- Cools one 3.5 W module through a roof window; the module must stay below 70 °C in 35 °C air at 2.5 m/s along y.
- Datum: roof's upper face z 0; middle of the sink's place x 0, y 0; mm.
- Roof: 0.25 thick. Window: 14 wide, y −17.3 to 12.7.
- Module: slides in toward +y, 18.35 wide. Its top ends between z −0.6 and −0.25.
- Roof hooks: backs at y −21.15.
- A spring clip presses at x ±5.6, y ±18.2, on surfaces at z 1.5, with up to 9 N in all. Its frame, at z 2.7, is open 16.3 × 36.8; a bar 0.9 wide crosses it at y 0.
- Neighbours repeat every 19 in x. Height limit z 8.3, lifted.
- Mass 7 g at most. 600,000 a year; sawn extrusions are not available.

A module's top varies by 0.35 mm, so the sink floats and rests on it through a boss 0.9 mm deep. The boss is faced flat for dry contact. Its front has a 30° bevel that starts 0.1 mm below the roof's upper face, inside the sheet, so the module never meets a square step.

I die-cast it in A380 aluminium with 1.5° draft and plate it with nickel. Its 1,950 mm³ weighs 5.3 g; zinc would weigh 12.9 g.

The base is 18 × 42 mm. Bare, its 756 mm² would run 58 K above the air at an assumed 80 W/m²K. Pins in 12 rows of six raise the area to about 2,150 mm² and cut that to 20 K, still to be tested. The rows are 3 mm apart with 1.7 mm between pins, so the clip's bar passes across the middle. Plain ledges at both ends, 1.5 mm high, take the clip's pressure.

The part in CadQuery (millimetres):

```python
"""Heat sink. As cast, its boss has stock for facing."""

from math import radians, tan
import cadquery as cq

PLAY = 0.15
WINDOW_W, WINDOW_L = 14, 30  # for the sink's boss
SINK_Y, SINK_W, SINK_L, SINK_H = -12.7, 18, 42, 5.5
LEDGE, RIB, SINK_DRAFT = 1.5, 1.85, 1.5  # top of the base and of its ribs
FIN, FINS_X, ROWS, ROW_PITCH = 1.3, (-7.4, -5, -1.2, 1.2, 5, 7.4), 12, 3
BOSS_H = 0.9
BEVEL = 30
BEVEL_H = 0.8
BOSS_W, BOSS_Y = WINDOW_W - 2 * PLAY, (-WINDOW_L + 3 * PLAY - SINK_Y, -PLAY - SINK_Y)

stock = 0

sink = cq.Workplane("XY").rect(SINK_W, SINK_L).extrude(LEDGE, taper=SINK_DRAFT)

# Rows of pins, each on a low rib, with a ledge at both ends
rows_y = [(i - (ROWS - 1) / 2) * ROW_PITCH for i in range(ROWS)]
ribs = (
    cq.Workplane("XY", origin=(0, 0, LEDGE))
    .pushPoints([(0, y) for y in rows_y])
    .rect(SINK_W - 2 * LEDGE * tan(radians(SINK_DRAFT)), FIN)
    .extrude(RIB - LEDGE, taper=SINK_DRAFT)
)
pins = (
    cq.Workplane("XY", origin=(0, 0, LEDGE))
    .pushPoints([(x, y) for x in FINS_X for y in rows_y])
    .rect(FIN, FIN)
    .extrude(SINK_H - LEDGE, taper=SINK_DRAFT)
)
sink = sink.union(ribs).union(pins)

# Boss that rides on the module: a bevel leads in, and its rear end bears on the window's edge
boss = (
    cq.Workplane("XY", origin=(0, (BOSS_Y[0] + BOSS_Y[1]) / 2, 0))
    .rect(BOSS_W, BOSS_Y[1] - BOSS_Y[0])
    .extrude(-(BOSS_H + stock), taper=SINK_DRAFT)
)
bevel = (
    cq.Workplane("YZ", origin=(0, BOSS_Y[0], BEVEL_H - BOSS_H))
    .polyline([(0, 0), (0, -BOSS_W * tan(radians(BEVEL))), (BOSS_W, -BOSS_W * tan(radians(BEVEL)))])
    .close()
    .extrude(BOSS_W, both=True)
)

result = sink.union(boss.cut(bevel))
```
